- Leads a second, separate vacuum through the upper chamber of a suction plate into the chamber below it.
- Datum: the top face of the 3 mm aluminium sheet that divides the chambers. Its opening is cut to suit the tube.
- The upper chamber's 5 mm aluminium cover lies between 57 and 62 mm, with a 60.3 mm hole.
- Above the cover a pleated bellows with a 60 mm bore is pushed on. Its band clip reaches 46 mm down from the tube's mouth.
- The two vacuums must not mix. The bellows pulls and pushes as the plate rises and sinks.
- 300 a year.

Bellows and cover both call for 60 mm outside. The length adds up from the datum: 57 mm of chamber, 5 mm of cover and 50 mm for the bellows make 112 mm. The band clip then ends 4 mm above the cover.

The tube has to be airtight against both sheets, and it is welded to them. I choose 6063-T6 with a 4 mm wall, because that lies between the 3 and 5 mm of the sheets. All three then take a similar heat, and the wall does not burn through first. The air pressure itself would need far less.

The bore is 52 mm. The lower end stands flat on the dividing sheet, around an opening of the same size, so no step catches dust.

It is a plain sawn length without holes. It stays unpainted, as most of it is shut inside the plate.

The part in CadQuery (millimetres):

```python
"""Feed tube."""

import cadquery as cq

BEND_TAIL = 50
COVER_SHEET = 5
PLENUM = 57
FEED_TUBE = (60, 4, PLENUM + COVER_SHEET + BEND_TAIL)


def tube(d, wall, length):
    return cq.Workplane("XY").circle(d / 2).circle(d / 2 - wall).extrude(length)


result = tube(*FEED_TUBE)
```
